A wall-type control cabinet, 310 mm wide and 230 mm deep, is bent from 2 mm sheet and open at its top. This part closes the top and completes the frame that the door's seal lies on.

- Shell: 306 mm inside width, rear corners with a 2 mm inside radius. At the front, returns 22 mm wide on each side leave a 266 mm opening.
- The door's foam seal, 6 mm wide, runs 8 mm inside the cabinet's outer edge and needs a flat face flush with the returns.
- Cable glands, measured from the middle of the cabinet's back edge, to the right and forward: M25 at (0, 120) and (44, 120); M12 at (40, 74) and (22, 92).
- IP54 in a dry indoor hall.
- One per machine, 40 a year.

One sheet can do both jobs if its front edge is bent down. The flat part lies inside the shell, 306 mm wide. The lip is 22 mm high, as deep as the side returns, and comes flush with them, so the seal finds one level frame. It covers the seal's band, 8 to 14 mm from the edge, with room to spare.

The lip is 265.4 mm long, which leaves 0.3 mm at each end for welding it to the returns. All four corners of the flat part are rounded by 2.5 mm to clear the shell's bends.

DC01 in 2 mm matches the shell, bends cleanly and welds without burning through. The gland holes, 25.5 and 12.5 mm, are plain clearance holes cut by the laser, since the glands are held by nuts and 2 mm is too thin to thread. Welded in and powder coated with the shell, the roof needs no gasket. Beside the lip the flat part runs on past the bend line, to 227.7 mm from the cabinet's back, and the returns' inner faces lie at 228 mm. If it ended at the bend line, at 226 mm, a slot 2 mm wide and about 20 mm long would open into the cabinet behind each return, and the roof would miss IP54. The 0.3 mm that remains closes under a plain weld. A notch 1 mm wide at each end of the lip keeps the bend from tearing the sheet, and the weld fills it. The seam runs all round the roof without a break, since IP54 depends on it.

The part in OpenSCAD (millimetres):

```openscad
// Cabinet roof.

$fn = 96;

GLAND_M25_D = 25;
GLAND_M12_D = 12;
SHEET = 2;
SHEET_R = 2;
RELIEF = 1;
CAB_W = 310;
CAB_D = 230;
CAB_RETURN = 22;
ROOF_GLANDS = [[0, -120], [44, -120]];
ROOF_SMALL_GLANDS = [[40, -74], [22, -92]];
eps = 0.01;

function both(size) = [-size, size];

function arc(radius, from, to, centre, steps = 24) = [
    for (i = [0 : steps])
        let (angle = from + (to - from) * i / steps)
        centre + radius * [cos(angle), sin(angle)]
];

// Round holes.
module holes(points, d) {
    for (p = points)
        translate(p) circle(d = d);
}

// A rectangle between two xs and two ys.
module panel(xs, ys, corner = 0) {
    offset(r = corner)
        offset(delta = -corner)
            translate([xs[0], ys[0]])
                square([xs[1] - xs[0], ys[1] - ys[0]]);
}

// Bends a wall down from the front edge of a blank that lies under z = 0.
// The profile has x outwards and y up, from the blank's top edge.
module flange(length, t, r, straight) {
    centre = [0, -t - r];
    bottom = -t - r - straight;
    rotate([90, 0, -90])
        linear_extrude(length, center = true)
            polygon(concat(
                [[-eps, 0]],
                arc(r + t, 90, 0, centre),
                [[r + t, bottom], [r, bottom]],
                arc(r, 0, 90, centre),
                [[-eps, -t]]
            ));
}

// The roof: it lies inside the shell, with a lip between the shell's returns.
module cabinet_roof() {
    edge = SHEET + SHEET_R - CAB_D;
    lip = CAB_W / 2 - CAB_RETURN - 0.3;

    translate([0, 0, -SHEET])
        linear_extrude(SHEET)
            difference() {
                // reaches the returns, so that a weld closes the joint
                panel(both(CAB_W / 2 - SHEET), [SHEET + 0.3 - CAB_D, -SHEET], SHEET_R + 0.5);
                // room for the lip's bend, with a notch at each end
                panel(both(lip + RELIEF), [-CAB_D, edge]);
                holes(ROOF_GLANDS, GLAND_M25_D + 0.5);
                holes(ROOF_SMALL_GLANDS, GLAND_M12_D + 0.5);
            }

    translate([0, edge, 0])
        flange(2 * lip, SHEET, SHEET_R, CAB_RETURN - SHEET - SHEET_R);
}

cabinet_roof();
```
